This part carries the left side of a steel lid that opens 100 degrees beside a fixed panel, with the hinge hidden below both. Take the pivot as datum, x forward, z up, and y leftward from the vehicle's centreline. The lid's underside is at z = 7.5, with M3 screws at x = -38 and -25.5, y = 19.5 and 42.5. The pivot bush has a 5.95 mm spigot, 2.4 mm long, inboard of a shoulder at y = 57.1. The panel's rear edge has its top corner at (-13.5, 9.5), and a bracket under it has its lower rear corner at (-13, 5.5); that corner should stop the open lid. People lift the vehicle by the lid, which puts 22 N on this hinge. Yearly need: 300.

A straight arm from lid to pivot would run into the panel's edge, so the arm is a gooseneck. It drops from the lid, curves below the pivot and comes up to it from underneath. Its inner radius is 17.5 mm, and the panel's corner is 16.5 mm from the pivot, so the neck passes with 1 mm to spare. The last straight piece is angled so that it meets the bracket's corner at 100 degrees.

The neck and the leaf under the lid are one piece of 2 mm DC01 steel, laser cut, folded once and zinc plated. The leaf has four 3.4 mm holes for the lid's screws. The neck is 10 mm wide. With 22 N about 22.5 mm from the pivot it sees 22 x 22.5 / (2 x 10² / 6) = 15 MPa. The leaf sees more at its outer screws, 13.5 mm from the neck: 22 x 13.5 / (15.7 x 2² / 6) = 28 MPa in bending. The pivot is also 31.75 mm ahead of the leaf's middle, which twists the same section: 3 x 22 x 31.75 / (15.7 x 2²) = 33 MPa in shear. Together they make √(28² + 3 x 33²) = 64 MPa, and DC01 yields at about 140 MPa or more. A 6 mm hole runs on the bush with 0.05 mm of play. A laser holds only about ±0.1 mm, so this hole is cut at 5.7 mm and reamed to 6 mm before plating.

The model, in build123d:

```python
"""Left hinge arm.

The origin lies on the vehicle's centreline, level with the lid's top face; the pivot is at x = 117, z = -9.5.
"""

from math import asin, atan2, cos, degrees, hypot, radians, sin
from build123d import *

SHEET = 2
BEND_R = 1.5
CLEAR = {3: 3.4, 4: 4.5, 5: 5.3, 6: 6.5}
LEAF_XS, LEAF_YS, LEAF_EDGE = (79, 91.5), (19.5, 42.5), 5
HINGE_X, HINGE_Z, LID_SWING = 117, -9.5, 100
NECK_R, NECK_W, NECK_Y = 17.5, 10, 55
BRACKET_X = 121.5
BRACKET_L = 35
HINGE_BUSH_D = 6


def polar(length, angle, origin=(0, 0)):
    return origin[0] + length * cos(radians(angle)), origin[1] + length * sin(radians(angle))


LEAF_HOLES = [(x, y) for x in LEAF_XS for y in LEAF_YS]


def folded(points, t, plane):
    """Section of a folded sheet whose outer face runs through the points, turning left."""
    with BuildSketch(plane) as section:
        with BuildLine():
            FilletPolyline(*points, radius=BEND_R + t)
            face = FilletPolyline(*inside_of(points, t), radius=BEND_R)
            Line(points[0], face @ 0)
            Line(points[-1], face @ 1)
        make_face()
    return section.sketch


def inside_of(points, t):
    """The corners of the inner face of such a sheet."""
    p = [complex(*q) for q in points]
    ways = [(b - a) / abs(b - a) for a, b in zip(p, p[1:])]
    moved = [q + 2j * t * u * v / (u + v) for q, u, v in zip(p, ways[:1] + ways, ways + ways[-1:])]
    return [(q.real, q.imag) for q in moved]


LEAF_X = (LEAF_XS[0] - LEAF_EDGE, LEAF_XS[1] + LEAF_EDGE)
LEAF_BEND_Z = -2 * SHEET - BEND_R


def gooseneck():
    """The hinge arm's flange. Its spoke meets the bracket's edge when the lid has swung open."""
    edge = (BRACKET_X - BRACKET_L / 2 - HINGE_X, -2 * SHEET - HINGE_Z)
    spoke = degrees(atan2(edge[1], edge[0]) + asin(NECK_W / 2 / hypot(*edge))) + LID_SWING
    pivot, mid_r = (HINGE_X, HINGE_Z), NECK_R + NECK_W / 2
    with BuildSketch() as neck:
        SlotArc(Edge.make_three_point_arc(*[polar(mid_r, a, pivot) for a in (185, 220, spoke)]), NECK_W)
        with Locations(polar(mid_r / 2, spoke, pivot)):
            Rectangle(mid_r, NECK_W, rotation=spoke)
        with Locations(pivot):
            Circle(NECK_W / 2)
        Polygon((LEAF_X[0], LEAF_BEND_Z), (LEAF_X[0], -13), polar(mid_r, 195, pivot), (LEAF_X[1], LEAF_BEND_Z), align=None)
        with Locations(pivot):
            Circle(HINGE_BUSH_D / 2, mode=Mode.SUBTRACT)
    return neck.sketch


line = [(NECK_Y + SHEET, LEAF_BEND_Z - 1), (NECK_Y + SHEET, -SHEET), (LEAF_YS[0] - LEAF_EDGE, -SHEET)]
with BuildPart() as arm:
    extrude(folded(line, SHEET, Plane.YZ.offset(LEAF_X[0])), amount=LEAF_X[1] - LEAF_X[0], dir=(1, 0, 0))
    extrude(Plane.XZ.offset(-NECK_Y) * gooseneck(), amount=SHEET, dir=(0, 1, 0))
    with Locations(*[(x, y, -SHEET) for x, y in LEAF_HOLES]):
        Hole(CLEAR[3] / 2, SHEET)

result = arm.part
```
